Two identical discs open and close the current in a vacuum switch, face against face. Please design the disc.

Each is brazed to a copper carrier with a centring spigot 7.8 mm across and 0.8 mm long. One carrier is 16.8 mm across behind the disc, the other 13.8 mm. Together the two discs may take up to 8 mm of length. During assembly one of them passes through a 35.5 mm opening.

They carry 250 A under 95 N, break 2 kA across a 2 mm gap, and hold 10 kV when open. Over a million operations the pair may lose 2 mm to the arc, and the spigots must never be laid bare. The discs must not weld together or give off gas. That makes 120,000 discs a year.

Arc and welding decide the material. Tungsten-copper erodes slowly and parts again after closing on a fault, while the copper in it carries the current. It is pressed, sintered and infiltrated, because tungsten cannot be melted together with copper.

The disc is 23 mm across and 3.5 mm thick. A 1.5 mm radius on the rim keeps the field low at the edge of the open gap. The flat inside it is 20 mm across, or 314 mm², but the discs touch only at a few small spots, whose area follows from force and hardness. At a hardness of about 2000 N/mm², 95 N gives some 0.05 mm². Even as a single spot, 0.25 mm across, and with a resistivity of 0.04 Ω mm²/m, that makes about 0.16 mΩ, or 0.04 V at 250 A. Copper contacts soften at about 0.12 V.

The back has a recess 8 mm across and 1 mm deep. It takes the spigot with 0.1 mm of gap all round and 0.2 mm at the end, for filler. Above the recess 2.5 mm of material remains. Each disc loses about 1 mm in its life, so 1.5 mm still covers the spigot.

With no undercut the disc leaves the press directly, and only its two flat faces are ground.

The part in CadQuery (millimetres):

```python
"""Contact."""

import cadquery as cq

EDGE = 0.3
CONTACT_D, CONTACT_T, CONTACT_R = 23, 3.5, 1.5
SPIGOT_D, SPIGOT_L = 8, 1  # the recess that takes the carrier's spigot, with room for filler

contact = (
    cq.Workplane("XY")
    .circle(CONTACT_D / 2)
    .extrude(CONTACT_T)
    .faces(">Z")
    .edges()
    .fillet(CONTACT_R)
    .faces("<Z")
    .workplane()
    .hole(SPIGOT_D, SPIGOT_L)
    .faces("<Z")
    .edges()
    .chamfer(EDGE)
)

result = contact
```
